Two of these tubes, end to end on a common ring, keep the batteries and electronics of a 4,000 m survey vehicle dry, with 405 bar of sea water outside and air inside. Each spans 490 mm between the shoulders of two plugs that enter it by 40 mm; measured from its shoulder, a plug has a half-round groove 8 mm wide and 4 deep, is 213.9 mm across from there to 13 mm, then tapers to 211.9 by 15 mm, and has two O-ring grooves starting at 20 and 29.5 and six M6 threaded holes at 11.5, equally spaced. Foam shells with a 240.06 mm bore close round the outside, equipment 206 mm across slides in, the joints must come apart again against their O-rings, zinc anodes on the plugs must protect the tube too, and ten tubes are needed a year.

External pressure and little radial room call for a strong, light metal: 7075-T6, turned and hard anodised. With 240 mm outside and a 210 bore, the plain wall sees 346 MPa hoop, or 300 MPa equivalent, against a yield of 500. Over 490 mm it would buckle elastically only near 104 MPa, so its bore yields first, near 68 MPa, 1.7 times the load.

Only the ends are bored to size. Each has a 212 mm seat for the O-rings and a 214 mm mouth over the screw holes. The O-rings so pass the holes without being cut, and a 20° ramp leads them into the seat. Under pressure the thinner ends close onto the plugs, which then share the load.

Twelve countersunk holes keep the M6 heads below the surface, so the foam shells fit over them. The countersinks stay bare of anodising, so the screws connect the tube to the anodes. A 5 mm deep slot on each flank of each end takes a lever.

The model, in FreeCAD:

```python
"""Pressure tube. X runs along its axis from the middle of its length, Z is up; the plugs' shoulders meet its ends, at X = -245 and 245."""

import math
import FreeCAD as App
import Part
from FreeCAD import Vector

SIXFOLD = (0, 60, 120, 180, 240, 300)
SIDES = (-1, 1)
CLEARANCE = {3: 3.4, 4: 4.5, 5: 5.5, 6: 6.6, 8: 9}
SUNK_HEAD = 2.24  # ISO 10642 head, in screw diameters
SUNK_DEEP = 0.3  # countersunk heads lie this far under the face


def sin(angle):
    return math.sin(math.radians(angle))


def cos(angle):
    return math.cos(math.radians(angle))


def tan(angle):
    return math.tan(math.radians(angle))


def around(x, radius, angle):
    return Vector(x, -radius * sin(angle), radius * cos(angle))


def inward(angle):
    return around(0, -1, angle)


def drilled(at, along, size, depth, lead=1.5):
    """What drill and countersink take away; depth is to the end of the full diameter."""
    d = CLEARANCE[size]
    r = d / 2
    sink = round(SUNK_HEAD * size + 2 * SUNK_DEEP, 2)
    points = [(0, -lead), (sink / 2 + lead, -lead), (r, sink / 2 - r), (r, depth), (0, depth + 0.3 * d)]
    section = Part.Face(Part.makePolygon([Vector(a, 0, b) for a, b in [*points, points[0]]]))
    cutter = section.revolve(Vector(0, 0, 0), Vector(0, 0, 1), 360)
    cutter.Placement = App.Placement(at, App.Rotation(Vector(0, 0, 1), along))
    return cutter


def socket(seat, step, pilot):
    """The bore for a plug as (depth from the tube's end, radius); its step lets the O-rings pass the screw holes and leads them in at 20 degrees."""
    return [(0, seat + step + 0.5), (0.9, seat + step), (pilot + 0.5, seat + step), (pilot + 0.5 + round(step / tan(20), 1), seat)]


HOUSING_R = 120  # pressure housing
BORE_R = 105
SEAT_R = 106
SEAT_STEP = 1
PILOT = 15
SPIGOT_L = 40
TUBE_L = 490
HOUSING_SCREW_X = 11.5
TUBE_MOUTH = [*socket(SEAT_R, SEAT_STEP, PILOT), (SPIGOT_L + 1, SEAT_R), (SPIGOT_L + 3, BORE_R)]
TUBE_HOLES = [drilled(around(side * (TUBE_L / 2 - HOUSING_SCREW_X), HOUSING_R, a), inward(a), 6, HOUSING_R - BORE_R) for side in SIDES for a in SIXFOLD]
PRY_W, PRY_DEEP = 4, 5  # a slot on each flank of each joint takes the two levers that draw it off its O-rings


def make_pressure_tube():  # its countersinks stay bare in anodising, so that the screws bond caps, tubes and ring to all the anodes
    half = [(TUBE_L / 2, HOUSING_R), *[(TUBE_L / 2 - depth, r) for depth, r in TUBE_MOUTH]]
    points = half + [(-x, r) for x, r in reversed(half)]
    profile = Part.Face(Part.makePolygon([Vector(x, r, 0) for x, r in [*points, points[0]]]))
    tube = profile.revolve(Vector(0, 0, 0), Vector(1, 0, 0), 360)
    slots = [
        Part.makeBox(2 * PRY_W, 2 * PRY_DEEP, HOUSING_R, Vector(i * TUBE_L / 2 - PRY_W, j * HOUSING_R - PRY_DEEP, -HOUSING_R / 2))
        for i in SIDES
        for j in SIDES
    ]
    return tube.cut(slots + TUBE_HOLES)


result = make_pressure_tube()
Part.show(result)
```
